Inside a rotary table's end cover, two 3 mm air channels run side by side under a flat plate, one at up to 0.6 MPa while the other exhausts. The seal keeps them apart. Its groove is 2.5 mm wide and 1.6 mm deep, and its centreline runs 3.75 mm from two routes. With y from the centreline and z from the base, these are (-32.5, 37.5), (-23, 26.5), (16.5, 26.5) and (32.5, 37.5), (27.5, 31.75), (27.5, 19.5), (23, 15), (-19, 15). A short groove joins the two at y 0, z 20.75. Temperature is 5 to 50 °C; we fit 3,000 a year by hand.

Each channel gets its own closed loop, so air that passes one loop still meets the other before it reaches the neighbouring channel. A short tie at the middle joins the loops into one piece: the fitter handles a single part, and the two odd shapes cannot be swapped or turned over.

The section is 1.6 mm wide and 2 mm high with 0.5 mm rounded edges. The plate squeezes it to the groove's 1.6 mm, which is 20%. Before rounding, its section is 3.2 mm² in a groove of 4.0 mm², so the rubber has room to spread and cannot hold the plate off its seat.

Nitrile is right for air with traces of grease. Loops of this outline are not stocked as rings, and cord would need joints, so the seal is compression moulded flat.

The part in CadQuery (millimetres):

```python
"""Crossover seal, drawn lying flat: the brief's y runs along x here, its z along y, and the seal's height along z."""

import math

import cadquery as cq

BORE_Y = 19
AIR_Y, AIR_Z = 32.5, 37.5  # lengthwise air passages
PASSAGES = [(side * AIR_Y, AIR_Z) for side in (-1, 1)]
GASKET_EDGE = 0.5
HIGH_Z = 26.5
LOW_Z = 15
DOWN_Y = 27.5
CROSSINGS = [[PASSAGES[0], (-23, HIGH_Z), (10.5, HIGH_Z)],  # each passage to the other bore
             [PASSAGES[1], (DOWN_Y, 31.75), (DOWN_Y, 19.5), (23, LOW_Z), (-13, LOW_Z)]]
PLATE_SCREWS = [(16.5, HIGH_Z), (-BORE_Y, LOW_Z)]
LOOPS = [[*route, screw] for route, screw in zip(CROSSINGS, PLATE_SCREWS)]  # each screw lies within the seal of its own bore's air
LOOP_R = 3.75
LOOP_W = 1.6
TIE_Z = (HIGH_Z + LOW_Z) / 2
LOOP_T = 2


def ducts(routes, width):
    plan = cq.Workplane("XY")
    for route in routes:
        for (x0, y0), (x1, y1) in zip(route, route[1:]):
            length = math.hypot(x1 - x0, y1 - y0)
            angle = math.degrees(math.atan2(y1 - y0, x1 - x0))
            plan = plan.union(
                cq.Workplane("XY")
                .center((x0 + x1) / 2, (y0 + y1) / 2)
                .slot2D(length + width, width, angle)
                .extrude(LOOP_T)
            )
    return plan


def loops(width):
    """A loop round each crossing, and the tie between the two."""
    tie = cq.Workplane("XY").center(0, TIE_Z).rect(width, LOOP_R).extrude(LOOP_T)
    return (
        ducts(LOOPS, 2 * LOOP_R + width)
        .cut(ducts(LOOPS, 2 * LOOP_R - width))
        .union(tie)
    )


result = loops(LOOP_W).faces("|Z").edges().fillet(GASKET_EDGE)
```
